Two opposed taper roller bearings carry the main pivot of a lifting arm. This part holds the upper inner ring down and sets the preload of both. Heights are from that ring's upper face.

- Spindle thread: M65 x 2, from just below the face to 20 mm above it.
- The ring's face is 82 mm across. Rollers and outer ring lie outside it and must not be touched.
- Thrust from the bearing: up to 11 kN upward.
- A housing with a bore of 110 mm turns round the part, and a cover closes it 28 mm above the face.
- The preload is set by feel from above, and must then stay for years while the arm swings to and fro.
- The spindle's thread must not be damaged by locking, as the pivot is reopened for service.
- It runs in grease. 150 are needed a year.

Preload needs fine setting and then a firm lock, and a lock washer would allow only fixed steps. I make a split clamp nut, turned from C45 hollow bar, 95 mm across and 18 mm high. It clears the turning housing by 7.5 mm.

A 1.5 mm slit, 11 mm up, runs through one side and parts a 5.5 mm lip from the body. An M6 screw draws the lip down, so its threads pinch those of the spindle. That locks at any angle and bites into nothing. The screw's head ends 24 mm up, 4 mm under the cover.

A raised ring of 79 mm, 1 mm high, presses on the bearing's inner ring only, and keeps the rest of the nut off the rollers. Two 6 mm holes in the top, 80 mm apart, take a pin spanner from above.

The part in build123d (millimetres):

```python
"""Shoulder nut."""

from collections import namedtuple
from build123d import *

DOWN = (Align.CENTER, Align.CENTER, Align.MAX)
CLEAR = {3: 3.4, 4: 4.5, 5: 5.5, 6: 6.6, 8: 9, 10: 11, 12: 13.5}  # ISO 273 medium
Taper = namedtuple("Taper", "seat cup width cup_width")
Pivot = namedtuple("Pivot", "lower upper neck way housing nut disc nipple")
SHOULDER = Pivot(lower=Taper(70, 110, 25, 19), upper=Taper(65, 100, 23, 17.5), neck=80, way=44, housing=127, nut=95, disc=300, nipple=135)
NUT_H, NUT_BOSS, NUT_SLIT, NUT_SLIT_Z, NUT_LOCK = 18, 1, 1.5, 11, 6  # split clamp nut
NUT_PIN_D, NUT_PIN_DEEP = 6, 7


def half_section(*corners):
    """The sketch of a turned piece. A corner is (diameter, z); a third size is its chamfer or, if negative, its radius."""
    with BuildSketch(Plane.XZ) as section:
        Polygon(*[(c[0] / 2, c[1]) for c in corners], align=None)
        for d, z, size in (c for c in corners if len(c) == 3):
            corner = section.vertices().sort_by_distance((d / 2, z, 0))[0]
            chamfer(corner, size) if size > 0 else fillet(corner, -size)
    return section.sketch


def drill(d, deep):
    Cylinder(d / 2, deep, align=DOWN, mode=Mode.SUBTRACT)


def nut_circle(pivot):
    return (pivot.nut + pivot.upper.seat) / 4


pivot = SHOULDER

r, seat = nut_circle(pivot), pivot.upper.seat
with BuildPart() as nut:
    revolve(half_section((seat, 0), (seat + 14, 0), (seat + 14, NUT_BOSS), (pivot.nut, NUT_BOSS, 0.5), (pivot.nut, NUT_H, 1), (seat, NUT_H)), axis=Axis.Z)
    with Locations((seat / 4, 0, NUT_SLIT_Z)):
        Box(pivot.nut, pivot.nut, NUT_SLIT, align=(Align.MIN, Align.CENTER, Align.MIN), mode=Mode.SUBTRACT)
    with Locations((r, 0, NUT_H)):
        drill(NUT_LOCK, NUT_H)
        drill(CLEAR[NUT_LOCK], NUT_H - NUT_SLIT_Z)
    with Locations((0, r, NUT_H), (0, -r, NUT_H)):  # for a pin spanner
        drill(NUT_PIN_D, NUT_PIN_DEEP)

result = nut.part
```
